The removable box of a robot vacuum has a water tank and a dry pump bay behind it; this part closes both and locks the box in the robot. Measure rearwards from the robot's centre, and heights from the box's rim. The box is ABS, 144 mm wide, with a rear wall of 157 mm radius. The tank's inside is 140 mm wide, from 82.6 to 125 mm. A hose tee passes through the tank's rear wall 30.2 mm left of centre, its middle 1.5 mm below the rim; its block in the wall is 4.4 mm wide. A dust filter's lid hinges at 78.8 mm and needs a stop at 81.5 mm when open. The robot's doorway has its lintel at 3.4 mm, at 154.4 to 156.4 mm radius. The rear wall has a 23.4 mm wide window, 18 mm deep, for the thumb. A 15.9 × 6.9 mm contact block sits 36 mm right of centre at 136 mm, flush at 2 mm height, and sprung pins slide over it from the front. Water is filled through a 16 mm plug. Annual quantity is 60,000.

The tank must stay tight for life, so the cover is ABS like the box and is welded to it. It is a 2 mm plate, and a rib 1.5 mm deep fits inside the tank with 0.1 mm of play to place it. The rib has a 6.4 mm gap for the hose tee. The weld is ultrasonic, and a flat underside would not weld tight, as it would melt only in patches. So an energy director runs all round the tank, a ridge 0.3 mm high with a 90° tip, which melts away in the weld. Its tip is 0.55 mm outside the tank, in the middle of the 1.1 mm between the tank and the plate's front edge.

The latch is part of the plate. Two slits free a tongue 22 mm wide, from 129 mm to the rear edge. Its tooth stands 0.7 mm above the lintel's edge and has a ramp in front. Pressing it clear bends the plate by 0.7 mm over about 25 mm, a strain of some 0.4 %, which ABS bears many times.

Under the tongue hangs a hollow key, 16.5 mm deep and open to the rear. The thumb presses its floor down and pulls the box out by it.

The front edge stops the filter lid. It has a ramp 1.1 mm deep in line with the contact block, which lifts the pins. The filler hole is 45 mm left of centre, well inside the tank.

The part in build123d (millimetres):

```python
"""Box cover. The origin is on the floor under the robot's centre, so the box's rim is at z = 72; +y is rearwards and +x is left."""

import math
from build123d import *

ADD = Mode.ADD
CUT = Mode.SUBTRACT
SIDES = (1, -1)  # left, right


def pairs(*places):
    """Each place on the left and on the right."""
    return [(side * x, y) for x, y in places for side in SIDES]


WALL = 2
DRAFT = 0.6
SHELL_R = 157
FLOOR_Z = 10
FLOOR_TOP = FLOOR_Z + WALL
BOX_X = 72
BOX_Y = 28
BOX_Z = (FLOOR_TOP, 72)
TANK_Y = (82.6, 125)
COVER_Y = 81.5
FILLER, FILLER_D, BOX_PADS, PAD_SIZE = (45, 104), 16, (-36, 136), (16, 7)
LATCH_Y = 129
LATCH_WIDE = 22
LATCH_KEY_Y = 144.5
LATCH_KEY_Z = 55.5
LINTEL_Z = 75.4
TEE = (30.2, 120.5, BOX_Z[1] - 1.5)
RIDGE_OUT, RIDGE_HIGH = 0.55, 0.3  # the energy director: from the tank's inside to its tip, and its height


def rect(x0, x1, y0, y1, r=0):
    with BuildSketch() as outline:
        with Locations(((x0 + x1) / 2, (y0 + y1) / 2)):
            RectangleRounded(abs(x1 - x0), abs(y1 - y0), r) if r else Rectangle(abs(x1 - x0), abs(y1 - y0))
    return outline.sketch


def tiles(size, *places, r=0):
    with BuildSketch() as outline:
        with Locations(*(places or [(0, 0)])):
            RectangleRounded(*size, r) if r else Rectangle(*size)
    return outline.sketch


def disc(d, *places):
    with BuildSketch() as outline:
        with Locations(*(places or [(0, 0)])):
            Circle(d / 2)
    return outline.sketch


def poly(*points):
    """A polygon; a third number rounds that corner."""
    corners = [point[:2] for point in points]
    turning = sum(a[0] * b[1] - a[1] * b[0] for a, b in zip(corners, corners[1:] + corners[:1]))
    with BuildSketch() as outline:
        Polygon(*(corners if turning > 0 else corners[::-1]), align=None)
        for x, y, r in (point for point in points if len(point) == 3):
            fillet(outline.vertices().sort_by_distance((x, y))[0], r)
    return outline.sketch


def rounded(shape, r):
    with BuildSketch() as outline:
        add(shape)
        fillet(outline.vertices(), r)
    return outline.sketch


PLANES = {"z": (Plane.XY, 1), "x": (Plane.YZ, 1), "y": (Plane.XZ, -1)}


def slab(outline, start, end, mode=ADD, along="z", draft=0):
    """An extrusion."""
    plane, sense = PLANES[along]
    way = plane.z_dir * sense * math.copysign(1, end - start)
    extrude(plane.offset(sense * start) * outline, amount=abs(end - start), dir=way, taper=draft, mode=mode)


def pad(outline, root, tip, mode=ADD, along="z", draft=DRAFT, r=0):
    """An extrusion that narrows from its root by the draft; r rounds its tip."""
    if r:
        with BuildPart() as body:
            slab(outline, root, tip, ADD, along, draft)
            fillet(body.edges().group_by({"x": Axis.X, "y": Axis.Y, "z": Axis.Z}[along])[-1 if tip > root else 0], r)
        add(body.part, mode=mode)
    else:
        slab(outline, root, tip, mode, along, draft)


def turned(profile, places=((0, 0),), mode=ADD, along="z", arc=(0, 360)):
    """A profile of (radius, level) revolved at each place."""
    plane, sense = PLANES[along]
    with BuildPart() as body:
        revolve(Plane.XZ.rotated((0, 0, arc[0])) * poly(*((r, sense * level, *corner) for r, level, *corner in profile)), Axis.Z, arc[1] - arc[0])
    with Locations(*(plane.location * Pos(*at) for at in places)):
        add(body.part, mode=mode)


def bores(d, places, mouth, floor, along="z", lead=0.3):
    """Holes with a lead-in chamfer."""
    inside = mouth + math.copysign(lead, floor - mouth)
    turned([(0, mouth), (d / 2 + lead, mouth), (d / 2, inside), (d / 2, floor), (0, floor)], places, CUT, along)


def box_plan(inset, front=BOX_Y, r=3):
    return rounded(disc(2 * (SHELL_R - inset)) & rect(-BOX_X + inset, BOX_X - inset, front, 200), r)


def thumb_well():
    """In the latch's key: the thumb presses its floor down, and draws the box out with the fingers under it."""
    with BuildPart() as well:
        pad(rect(1.4 - LATCH_WIDE / 2, LATCH_WIDE / 2 - 1.4, LATCH_KEY_Z + 1.8, BOX_Z[1], 1), SHELL_R + 3, LATCH_KEY_Y + 1.9, along="y")
    return well.part


def energy_director():
    """The ridge all round the tank that melts away in the ultrasonic weld. Its flanks meet at 90 degrees."""
    x, y0, y1 = BOX_X - WALL + RIDGE_OUT, TANK_Y[0] - RIDGE_OUT, TANK_Y[1] + RIDGE_OUT
    plan = lambda grow: rect(-x - grow, x + grow, y0 - grow, y1 + grow, 1.5 + grow)
    with BuildPart() as ridge:
        for way, mode in ((1, ADD), (-1, CUT)):  # the outer flank, then the inner one
            loft([Plane.XY.offset(BOX_Z[1] - down) * plan(way * (RIDGE_HIGH + 0.01 - down)) for down in (0, RIDGE_HIGH)], ruled=True, mode=mode)
    return ridge.part


def plunger_ramp(y):
    """The lead-in that lifts the spring pins as the box slides under them."""
    top = BOX_Z[1] + WALL
    return poly((y, top - 1.1), (y + 3, top), (y, top))


under, top = BOX_Z[1], BOX_Z[1] + WALL
inner, half = BOX_X - WALL - 0.1, LATCH_WIDE / 2
with BuildPart() as cover:
    slab(box_plan(0, COVER_Y), under, top)
    slab(rect(-inner, inner, TANK_Y[0] + 0.1, TANK_Y[1] - 0.1, 1.5) - rect(1.2 - inner, inner - 1.2, TANK_Y[0] + 1.3, TANK_Y[1] - 1.3, 1) - tiles((6.4, 10), (TEE[0], TANK_Y[1])), under - 1.5, under)
    add(energy_director())
    pad(rect(-half, half, LATCH_KEY_Y, SHELL_R - 0.7), under, LATCH_KEY_Z)
    add(thumb_well(), mode=CUT)
    slab(plunger_ramp(COVER_Y), BOX_PADS[0] - 10, BOX_PADS[0] + 10, CUT, "x")
    slab(tiles((1.2, 40), *pairs((half + 0.6, LATCH_Y + 20))), under, top, CUT)
    slab(poly((149.5, top), (153.4, LINTEL_Z + 0.7), (154.2, LINTEL_Z + 0.7), (154.2, top)), -6, 6, along="x")
    bores(FILLER_D, [FILLER], top, under)
    slab(tiles(PAD_SIZE, BOX_PADS), under, top, CUT)

result = cover.part
```
